One frame serves three exchangeable tool heads. Datum: middle of its back, x right, z up, d forward.

- Slide plate behind: M4 screws from the back at x ±12, z 30 and −28.
- Tool units, backs at d 5: M3 screws from behind at (x, z) (−6, −20), (24, −20); one head's motor at (−1.5, −3.5), (29.5, 27.5). A key must pass at (33.5, −20).
- Fan, 40 x 40 x 10, face at x −29.5, centre d 25.5, z 0: M3 at d 9.5, z ±16.
- Circuit board, underside z 25: M2.5 at (x, d) (−37, 9.5), (−15, 9.5), (−25.8, 35). A plug is pushed down on it at (−32, 24).
- Cover: 85 x 73 inside at the back, narrowing 1.4 degrees a side; M2.5 screws from both sides at d 8.5 and 19.5, z −33.

The cutter's tip, at z −91, sees 25 N sideways. 30,000 a year.

Everything this frame carries stands forward of one back plate, so the shape draws from a die in one direction. It is die-cast in A380.

The plate is 84.4 x 72.4 x 5, which leaves 0.3 a side inside the cover for two painted castings. The load is small: 25 N x 92 mm = 2.3 N m on four M4 screws 31 from their centre is 18 N each, and the direct load adds 6 N. At the tool unit, 25 x 71/30 gives 59 N a screw. The M3 screws are countersunk so that the back lies flat on the slide plate.

A rib that reaches d 13 holds the fan by its two rear holes. A ledge holds the back of the circuit board, and an arm that reaches d 38 holds its front, so the plug is pushed in between supports. Two posts in the lower corners take the cover's screws.

Draft leaves rib, ledge and arm slightly tilted, so the seats of fan and board are milled.

CAD program (FreeCAD, mm):

```python
"""Head chassis."""

import math
import FreeCAD as App
import Part
from FreeCAD import Vector

MOUNT_PITCH = 24
HEAD_PITCH = 58
HEAD_W = 90
HEAD_H = 78
SHELL_WALL = 2.5
HEAD_DROP = 1
ROOM_DRAFT = 1.4
SIDE_SCREWS = (8.5, 19.5)
SIDE_SCREW_Z = -33
CHASSIS_T = 5
LEDGE_D = 13
LEDGE_Z = (20.5, 25)
FAN_X = -29.5
INNER_SCREW_D, UNIT_SCREWS = 9.5, [(-6, -20), (24, -20)]
ARM_X, ARM_W, ARM_Z, ARM_D, ARM_PAD = -25.8, 7, (17.8, 26.4), 38, 6  # it carries the board in front of the socket
HEAD_BOARD_SCREWS = [(-37, INNER_SCREW_D), (-15, INNER_SCREW_D), (ARM_X, ARM_D - ARM_PAD / 2)]
CLAMP_SCREW_Z = -20
PROBE_AT = (33.5, 12.5)
EXTRUDER_AT = (14, 12)
EXTRUDER_PITCH = 31
CLEAR = {3: 3.4}
X, Y, Z = Vector(1, 0, 0), Vector(0, 1, 0), Vector(0, 0, 1)
SIDES = (-1, 1)


def tan(degrees):
    return math.tan(math.radians(degrees))


def grid(a, b):
    """The four corners of an a by b pattern."""
    return [(i * a / 2, j * b / 2) for i in SIDES for j in SIDES]


def drill(d, depth, along, at, sink=0):
    """The tools that cut a pattern of holes."""
    tools = []
    for point in at:
        start = point - along * 0.3
        tool = Part.makeCylinder(d / 2, depth + 0.3, start, along)
        if sink:
            lip = sink / 2 + 0.3
            tool = tool.fuse(Part.makeCone(lip, d / 2, lip - d / 2, start, along))
        tools.append(tool)
    return tools


def tapped(m, depth, along, at):
    return drill(m, depth, along, at)


def clearance(m, depth, along, at, sunk=False):
    return drill(CLEAR[m], depth, along, at, sink=round(2.24 * m, 2) * sunk)


def window(box, r, z=0):
    """The outline of a rounded rectangle (x0, x1, y0, y1)."""
    x0, x1 = sorted(box[:2])
    y0, y1 = sorted(box[2:])
    centres = [(x1 - r, y1 - r), (x0 + r, y1 - r), (x0 + r, y0 + r), (x1 - r, y0 + r)]
    arcs = [Part.makeCircle(r, Vector(x, y, z), Z, 90 * i, 90 * i + 90) for i, (x, y) in enumerate(centres)]
    edges = []
    for arc, following in zip(arcs, arcs[1:] + arcs[:1]):
        edges += [arc, Part.makeLine(arc.Vertexes[-1].Point, following.Vertexes[0].Point)]
    return Part.Wire(edges)


def about(x, y, w, h):
    return x - w / 2, x + w / 2, y - h / 2, y + h / 2


def mill(plane, box, r, depth):
    """The tool that sinks a milled window or step below a plane."""
    tool = Part.Face(window(box, r)).extrude(Vector(0, 0, -depth))
    tool.Placement = plane
    return tool


def prism(box, r, d0, d1, draft):
    """A rounded block from depth d0 to d1; it narrows toward d1 by the draft."""
    x0, x1 = sorted(box[:2])
    z0, z1 = sorted(box[2:])
    inset = (d1 - d0) * tan(draft)
    end = (x0 + inset, x1 - inset, z0 + inset, z1 - inset)
    solid = Part.makeLoft([window(box, r, d0), window(end, r - inset, d1)], True, True)
    solid.Placement = BACK
    return solid


def roots(part, depth):
    """Where bosses and ribs stand free on a floor."""
    floor = max((f for f in part.Faces if abs(f.CenterOfMass.y + depth) < 1e-4), key=lambda f: f.Area)
    outer = floor.OuterWire
    return [edge for wire in floor.Wires if not wire.isSame(outer) for edge in wire.Edges]


HEAD_SCREWS = grid(MOUNT_PITCH, HEAD_PITCH)
BACK = App.Placement(Vector(0, 0, 0), App.Rotation(X, 90))  # sketches in (x, z), extruded along the depth
CHASSIS_PLAY = 0.6  # for two castings and their paint
CHASSIS_W, CHASSIS_H, POST_W, POST_H, POST_D = HEAD_W - 2 * SHELL_WALL - CHASSIS_PLAY, HEAD_H - 2 * SHELL_WALL - CHASSIS_PLAY, 4.6, 7.4, 23
FAN_PITCH, FAN_RIB = 32, 5
FAN_SCREWS = [(-INNER_SCREW_D, s * FAN_PITCH / 2) for s in SIDES]
EXTRUDER_SCREWS = [(EXTRUDER_AT[0] + s * EXTRUDER_PITCH / 2, EXTRUDER_AT[1] + s * EXTRUDER_PITCH / 2) for s in SIDES]
MOUNT_SCREWS = [(x, z + HEAD_DROP) for x, z in HEAD_SCREWS]
OVER_LEDGE, CUTTER_ROOM = App.Placement(Vector(0, 0, ARM_Z[1] + 0.1), App.Rotation()), CHASSIS_T + 0.2
FAN_PLANE = App.Placement(Vector(FAN_X - 1.5, 0, 0), App.Rotation(Y * -1, Z, X * -1, "XYZ"))
SEAT_DEPTH = OVER_LEDGE.Base.z - LEDGE_Z[1]


def chassis_casting():
    w, h = CHASSIS_W / 2, CHASSIS_H / 2
    body = prism((-w, w, -h, h), 1.4, 0, POST_D, ROOM_DRAFT)
    plate = Part.makeBox(HEAD_W, CHASSIS_T, HEAD_H, Vector(-HEAD_W / 2, -CHASSIS_T, -HEAD_H / 2))
    posts = [prism((s * (w - POST_W), s * (w + 2), -h - 2, POST_H - h), 1, CHASSIS_T, POST_D, 1.5) for s in SIDES]
    rib = prism((FAN_X - 0.6, FAN_X + FAN_RIB, -LEDGE_Z[0], LEDGE_Z[0] + 3), 1, CHASSIS_T, LEDGE_D, 2)
    ledge = prism((HEAD_BOARD_SCREWS[0][0] - 3.5, HEAD_BOARD_SCREWS[1][0] + 3.5, LEDGE_Z[0] + 0.2, LEDGE_Z[1] + 0.6), 1, CHASSIS_T, LEDGE_D, 2)
    arm = prism((ARM_X - ARM_W / 2, ARM_X + ARM_W / 2, *ARM_Z), 1.5, CHASSIS_T, ARM_D, 1.5)

    chassis = body.common(plate.multiFuse(posts)).removeSplitter()
    chassis = chassis.multiFuse([rib, ledge]).removeSplitter()
    chassis = chassis.makeFillet(0.6, roots(chassis, CHASSIS_T))
    return chassis.fuse(arm).removeSplitter()


def make_head_chassis():
    chassis = chassis_casting()
    cuts = [
        # fan seat
        mill(FAN_PLANE, (CUTTER_ROOM, LEDGE_D + 3, -LEDGE_Z[0] - 4, LEDGE_Z[0] - 0.2), 2.1, 1.5),
        # board seats
        mill(OVER_LEDGE, (-HEAD_W / 2, -6, -CUTTER_ROOM, -LEDGE_D - 1), 3.1, SEAT_DEPTH),
        mill(OVER_LEDGE, about(ARM_X, ARM_PAD / 2 - ARM_D, 16, ARM_PAD + 3), 3.1, SEAT_DEPTH),
        # room under the board
        mill(OVER_LEDGE, (ARM_X - 8, ARM_X + 8, -LEDGE_D - 0.4, ARM_PAD - ARM_D), 3.1, SEAT_DEPTH + 1.5),
    ]
    for cut in cuts:
        chassis = chassis.cut(cut).removeSplitter()

    holes = tapped(4, CHASSIS_T, Y * -1, [Vector(x, 0, z) for x, z in MOUNT_SCREWS])
    holes += clearance(3, CHASSIS_T, Y * -1, [Vector(x, 0, z) for x, z in UNIT_SCREWS + EXTRUDER_SCREWS], sunk=True)
    holes += clearance(3, CHASSIS_T, Y * -1, [Vector(PROBE_AT[0], 0, CLAMP_SCREW_Z)])  # for the key that clamps the print head's probe
    holes += tapped(3, FAN_RIB + 0.3, X, [Vector(FAN_X, y, z) for y, z in FAN_SCREWS])
    for z, row in ((LEDGE_Z[0], HEAD_BOARD_SCREWS[:2]), (ARM_Z[0], HEAD_BOARD_SCREWS[2:])):
        holes += tapped(2.5, LEDGE_Z[1] - z + 0.3, Z * -1, [Vector(x, -d, LEDGE_Z[1]) for x, d in row])
    for s in SIDES:
        holes += tapped(2.5, POST_W + 0.3, X * -s, [Vector(s * (CHASSIS_W / 2 - d * tan(ROOM_DRAFT)), -d, SIDE_SCREW_Z) for d in SIDE_SCREWS])
    return chassis.cut(holes).removeSplitter()


result = make_head_chassis()
Part.show(result)
```
